Between the shoulder and elbow of a robot arm we need a straight link, as light as it can be; 50 a year.

At each end a metal sleeve, 101.9 mm outside, reaches 25 mm into the link and will be bonded there. The shoulders of the two sleeves stand 437 mm apart, and the link's ends rest on them. Each sleeve has a 6 mm cross pin, 12.5 mm from its shoulder; both pins point the same way, and they set the angle between the joints. Leads pass through the middle.

The arm's base and shoulder joints each brake with up to 330 N·m, about axes at right angles. With the link level, both at once bend it at the shoulder by up to 467 N·m; with the link upright, the base joint twists it by up to 330 N·m. Stiffness matters more than strength: 200 N·m along its whole length may tilt one end against the other by 0.07° at most. Its outside shows, and is wiped with disinfectant.

Bending and twist from any side suit a round tube. Drawn 6061-T6 is light, and turning it brings the bore to 102 mm for the bond and squares the ends at 437 mm.

Stiffness sets the wall. At 108 mm outside, I = 1.36 million mm⁴, so 200 N·m tilts the end by ML/EI = 0.053°. A 2 mm wall on the same bore would give 0.082°, over the limit. The 3 mm tube weighs about 1.2 kg.

Strength follows easily: 467 N·m makes 18 MPa in the wall. In the bond, bending gives a shear of about M/(πr²L) = 467,000 / (π × 51² × 25) = 2.3 MPa. The twist of 330 N·m makes a shear of 6.5 MPa in the wall and T/(2πr²L) = 0.8 MPa in the bond.

Two 6.02 mm holes, reamed in line 12.5 mm from the ends, take the cross pins. They fix the angle while the adhesive cures and back it up afterwards. Anodising protects the outside.

The model, in CadQuery:

```python
"""Upper tube."""

import cadquery as cq

UPPER_ARM = 612
KEY_ANGLE = 180
SHOULDER_REACH, ELBOW_REACH = 89, 76  # barrel's axis to the neck's end
DOWEL_FIT = 0.02
UPPER_TUBE = (108, 102)
TUBE_RIM, TUBE_LAP = 5, 25
TUBE_PIN = (6, 10)  # a flush cross pin clocks each end and backs its bond
UPPER_TUBE_L = UPPER_ARM - SHOULDER_REACH - ELBOW_REACH - 2 * TUBE_RIM

size = UPPER_TUBE
length = UPPER_TUBE_L

tube_pins = (
    cq.Workplane("YZ", origin=(size[0] / 2, 0, 0))
    .pushPoints([(0, TUBE_LAP / 2), (0, length - TUBE_LAP / 2)])
    .circle((TUBE_PIN[0] + DOWEL_FIT) / 2)
    .extrude(-5)
    .rotate((0, 0, 0), (0, 0, 1), KEY_ANGLE)
)

tube = (
    cq.Workplane("XY")
    .circle(size[0] / 2)
    .circle(size[1] / 2)
    .extrude(length)
    .cut(tube_pins)
)

result = tube
```
